Design the arm that carries one motor of a 140 mm quadcopter; 2,000 are needed a year, four to a craft. Take the craft's centre as datum, with x along the arm. The motor axis is at x = 70 mm. The motor is up to 20 mm across, with M2 threads on a 9 or 12 mm circle and a shaft end that needs a 4.4 mm hole. Two plates clamp the root, with M2 screws at (7.0, −0.9) and (19.5, 0.2), and a board screw passes at (14.0, −1.7). The neighbouring arms meet it on two planes through the centre, at −52° and +38° to x. Left and right corners are mirror images. The motor pulls 3 N, and a crash may knock the tip with 50 N vertically. Each arm may weigh 5 g. The shop routs sheet, but stocks no fibre-epoxy grades.

Stiffness and strength per gram point to carbon-epoxy sheet. It is not stocked, so woven sheet 4 mm thick is bought in, and the arm weighs about 2.8 cm³ × 1.6 = 4.5 g. Phenolic laminate of that thickness would weigh 2.8 × 1.4 = 3.9 g, but is too weak for the crash. Aluminium of that thickness would weigh 7.8 g, and 6 mm phenolic 5.8 g, both over the allowance.

The weakest section is at the outer clamp screw: (9.8 − 2.2) × 4² / 6 = 20 mm³. Thrust stresses it to 7.5 MPa. The 50 N knock gives about 156 MPa, more than the 100 to 135 MPa that phenolic bears; 5 mm of it would still reach 100 MPa. The carbon sheet is routed with one of its two fibre directions along the arm, and so bears 400 MPa or more, over 2.5 times the knock's stress. The crossing fibres keep the arm from splitting at its holes. Carbon dust conducts and is harmful to breathe, so it is drawn off at the router.

The shank tapers to 7.5 mm as the bending moment falls. Forked tips run 13 mm past the motor axis, beyond the motor's rim. The root is mitred to butt on its neighbours with 0.05 mm of play.

The clamp holes are countersunk on both faces, so one routed piece serves either hand when turned over. The motor holes give each bolt circle three screws, not four.

CAD program (OpenSCAD, mm):

```openscad
// Arm. One arm serves all four corners: two of them are turned over.

$fn = 96;
eps = 0.01;

ARM_T = 4;  // woven carbon-epoxy sheet, one fibre direction along x
M2_CLEAR = 2.2;
HOLE_LEAD = 0.3;  // countersink where a clamp screw enters the arm
INNER_SCREW = [5, 5];
OUTER_SCREW = [11.9, 15.5];
STACK = 20;  // 20 x 20 M2 pattern of flight boards and transmitters
WHEELBASE = 140;
ARM_ANGLE = 52;
MOTOR_R = WHEELBASE / 2;
MOTOR_SMALL = 9;  // M2 bolt circles of 11xx to 15xx motors
MOTOR_LARGE = 12;
SHAFT_HOLE = 4.4;
ROOT_HALF = 4.9;
SHANK_HALF = 3.75;
MITRE_PLAY = 0.05;  // the mitred roots butt within their screws' play, and keep each other from turning
MITRE_TIP = 2;
ARM_SIDE = [[21, ROOT_HALF, 0], [38, SHANK_HALF, 100], [59.5, SHANK_HALF, 10], [65.8, 7.7, 3], [70, 5.8, 4],
            [74.2, 7.6, 4], [77.3, 6.7, 5], [81.3, 7.6, 3], [83.4, 4.6, 1], [76.3, 2, 2.7]];
BEND_STEPS = 24;  // segments in each rounded corner

// The whole of an outline that is symmetric about x.
function mirrored(half) =
    concat(half, [for (k = [len(half) - 1:-1:0]) [half[k].x, -half[k].y, half[k].z]]);

function xy(corner) = [corner.x, corner.y];
function unit(v) = v / norm(v);

// The points of one corner, rounded to its radius.
function bend(before, point, after, radius) =
    let (
        along = unit(point - before),
        ahead = unit(after - point),
        turn = atan2(cross(along, ahead), along * ahead),
        side = sign(turn),
        start = point - along * radius * tan(abs(turn) / 2),
        centre = start + side * radius * [-along.y, along.x],
        from = atan2(-side * along.x, side * along.y)
    )
    radius == 0 ? [point] :
    [for (k = [0:BEND_STEPS])
        let (a = from + turn * k / BEND_STEPS)
        centre + radius * [cos(a), sin(a)]];

// A closed outline through corners [x, y, radius], each rounded to its radius.
module outline(corners) {
    n = len(corners);
    polygon([for (k = [0:n - 1])
        each bend(xy(corners[(k + n - 1) % n]), xy(corners[k]), xy(corners[(k + 1) % n]), corners[k].z)]);
}

// A place of the frame's rear right quarter, seen from its arm.
function on_arm(x, y) = [x * cos(ARM_ANGLE) + y * sin(ARM_ANGLE), y * cos(ARM_ANGLE) - x * sin(ARM_ANGLE)];

function bolt(circle, angle) = [MOTOR_R + circle / 2 * cos(angle), circle / 2 * sin(angle)];

ARM_CLAMP_HOLES = [on_arm(INNER_SCREW.x, INNER_SCREW.y), on_arm(OUTER_SCREW.x, OUTER_SCREW.y)];
ARM_STACK_HOLE = on_arm(STACK / 2, STACK / 2);
MOTOR_HOLES = [bolt(MOTOR_LARGE, 135), for (a = [-135, -45, 45]) bolt(MOTOR_SMALL, a)];
TWIN_HOLES = [for (a = [45, -45]) bolt(MOTOR_LARGE, a)];  // these run into their neighbours on the small circle

gap = MITRE_PLAY / 2;
root = [for (p = [on_arm((ROOT_HALF + gap * cos(ARM_ANGLE)) / sin(ARM_ANGLE), gap),
                  on_arm(MITRE_TIP, gap),
                  on_arm(gap, MITRE_TIP),
                  on_arm(gap, (ROOT_HALF + gap * sin(ARM_ANGLE)) / cos(ARM_ANGLE))])
        [p.x, p.y, 0.5]];

// A clamp screw's hole, countersunk at both faces.
module screw_hole() {
    r = M2_CLEAR / 2;
    mouth = r + HOLE_LEAD + eps;
    rotate_extrude()
        polygon([[0, -eps], [mouth, -eps], [r, HOLE_LEAD],
                 [r, ARM_T - HOLE_LEAD], [mouth, ARM_T + eps], [0, ARM_T + eps]]);
}

module arm() {
    difference() {
        linear_extrude(ARM_T)
            difference() {
                outline(concat(root, mirrored(ARM_SIDE)));
                translate([MOTOR_R, 0])
                    circle(d = SHAFT_HOLE);
                for (p = concat([ARM_STACK_HOLE], MOTOR_HOLES, TWIN_HOLES))
                    translate(p)
                        circle(d = M2_CLEAR);
            }
        for (p = ARM_CLAMP_HOLES)
            translate([p.x, p.y, 0])
                screw_hole();
    }
}

arm();
```
